- Job: pull a sleeve tight so that it clamps a ring-shaped force sensor with 150 kN. The load must be even round the ring and adjustable while the sensor is read, with hand tools.
- Datum: front face of a hardened washer, 90.2 mm bore and 120 mm outside, on a fixed flange.
- Sleeve: M90 x 2 outside thread, from 0.5 to 27.5 mm ahead of the datum.
- A 78 mm nut passes through the sleeve, so its bore must stay free.
- Room: a 154 mm bore, open for 63 mm ahead of the datum.
- Working load adds up to 70 kN to the sleeve's pull.
- Enclosed and greasy; no rotation. One per press, 300 a year.

Turning an M90 nut directly to 150 kN would take roughly 0.15 x 150 kN x 90 mm = 2 kN m, and the friction would twist the sleeve. So the nut is only run on by hand, and twelve M8 jack screws through it push on the washer. Each gives 12.5 kN, which needs about 0.15 x 12.5 kN x 8 mm = 15 N m, and tightening them crosswise evens out the load.

The screws stand on a 105 mm circle, the middle of the washer. That leaves 3.5 mm of metal to the M90 thread and 5.5 mm to the 124 mm outside.

At 24 mm long, the nut uses nearly all of the sleeve's thread. With half the thread's cylinder in shear, 220 kN / (π x 90 x 24 / 2 mm²) = 65 MPa.

I take quenched and tempered 42CrMo4 tube, turn and thread it, and drill and tap the twelve holes in a jig.

The model, in CadQuery:

```python
"""Preload nut. Its axis is y and its front face lies at y = 0; the washer's front face, the brief's datum, is at y = 25."""

import cadquery as cq

EDGE = 0.5  # chamfer on turned edges and at the mouths of threads
LEAD_IN = 1  # chamfer on the nut's outside edges

MAIN_D = 90  # M90 x 2 thread, drawn as a plain bore
JACK_M = 8
JACK_CIRCLE = 105
PRELOAD_NUT_D = 124
PRELOAD_NUT_L = 24

nut = (
    cq.Workplane("XZ")
    .circle(PRELOAD_NUT_D / 2)
    .circle(MAIN_D / 2)
    .extrude(-PRELOAD_NUT_L)
    .edges(cq.selectors.RadiusNthSelector(1))
    .chamfer(LEAD_IN)
    .edges(cq.selectors.RadiusNthSelector(0))
    .chamfer(EDGE)
)

nut = (
    nut.polarArray(JACK_CIRCLE / 2, 15, 360, 12)
    .cskHole(JACK_M, JACK_M + EDGE, 90)
)

result = nut
```
